Behind a spherical roller bearing, this cap closes the housing, holds a seal and carries brush gear. The datum is the housing's end face, 219.8 mm outside with a 180 mm bore and six M8 threads on a 196 mm circle. The bearing's outer ring ends 15 mm inside and must be free to slide 7 mm outward. Its lock nut, 130 mm across, reaches 5 mm out of the housing and moves with it. The 90 mm shaft turns in a 90 x 120 x 12 seal; with its beam removed it must not tilt beyond about 1 degree. A turning ring can come within 29 mm of the datum. Three M8 brush posts stand on the same 196 mm circle. Grease enters from the side. Loads are small, and the yearly need is 80.

The cap's depth is set from both sides: the nut needs room to move, and the turning ring leaves 29 mm. It is 28 mm thick. Inside, a 150 mm recess goes 13 mm deep, so the nut keeps 1 mm after its 7 mm travel. A spigot of 179.95 mm enters the bore by 8 mm and ends exactly 7 mm from the bearing ring, as its stop.

Next comes a shoulder with a 92 mm bore. It backs the seal, and its 1 mm of play round the shaft stops the tilt. The seal's 120 mm seat fills the last 12 mm.

C45 bar is turned from both ends. Six 9 mm holes take the housing screws, with three M8 threads midway between some of them. An M10 x 1 grease port runs in radially at 255 degrees, between a screw and a post, to the nut's recess.

The model, in CadQuery:

```python
"""Bearing cap."""

import cadquery as cq

CLEAR = {6: 7, 8: 9, 10: 11, 12: 13.5, 16: 18, 20: 22}
PILOT_PLAY = 0.05  # comes off every spigot
GREASE_TAP_D = 10
GREASE_DRILL = 9
GREASE_TAP_DEPTH = 10
GREASE_WAY_D = 5
BEARING_OD = 180
SHAFT_END_D = 90
REAR_SEAL = (SHAFT_END_D, 120, 12)
REAR_STOP_D = 92
CAP_D, CAP_T, CAP_SPIGOT_L, CAP_CIRCLE = 218, 28, 8, 196
NUT_ROOM_D, NUT_ROOM_Z = 150, 13
CAP_GREASE_ANGLE, CAP_GREASE_Z, CAP_GREASE_DEPTH = 255, 8, 16

# flange and spigot, bored from both ends
cap = (
    cq.Workplane("XY")
    .circle(CAP_D / 2)
    .extrude(CAP_T)
    .faces("<Z").edges().chamfer(1)
    .faces("<Z").workplane()
    .circle((BEARING_OD - PILOT_PLAY) / 2)
    .extrude(CAP_SPIGOT_L)
    .faces("<Z").workplane()
    .hole(NUT_ROOM_D, CAP_SPIGOT_L + NUT_ROOM_Z)
    .faces(">Z").workplane()
    .cboreHole(REAR_STOP_D, REAR_SEAL[1], REAR_SEAL[2])
    .faces("<Z or >Z").edges().chamfer(1)
)

# screws and posts
cap = (
    cap.faces(">Z").workplane(origin=(0, 0, CAP_T))
    .polarArray(CAP_CIRCLE / 2, 0, 360, 6)
    .hole(CLEAR[8])
    .faces(">Z").workplane(origin=(0, 0, CAP_T))
    .polarArray(CAP_CIRCLE / 2, 30, 360, 3)
    .hole(8)
)

# grease hole, from the skin inwards
way_depth = (CAP_D - NUT_ROOM_D) / 2 + 2
point_depth = CAP_GREASE_DEPTH + 0.3 * (GREASE_DRILL - GREASE_WAY_D)  # the drill's point
grease = (
    cq.Workplane("XY", origin=(CAP_D / 2, 0, CAP_GREASE_Z))
    .polyline([
        (0, 0),
        (0, GREASE_TAP_D / 2),
        (-GREASE_TAP_DEPTH, GREASE_TAP_D / 2),
        (-GREASE_TAP_DEPTH, GREASE_DRILL / 2),
        (-CAP_GREASE_DEPTH, GREASE_DRILL / 2),
        (-point_depth, GREASE_WAY_D / 2),
        (-way_depth, GREASE_WAY_D / 2),
        (-way_depth, 0),
    ])
    .close()
    .revolve(360, (0, 0, 0), (1, 0, 0))
    .rotate((0, 0, 0), (0, 0, 1), CAP_GREASE_ANGLE)
)

result = cap.cut(grease)
```
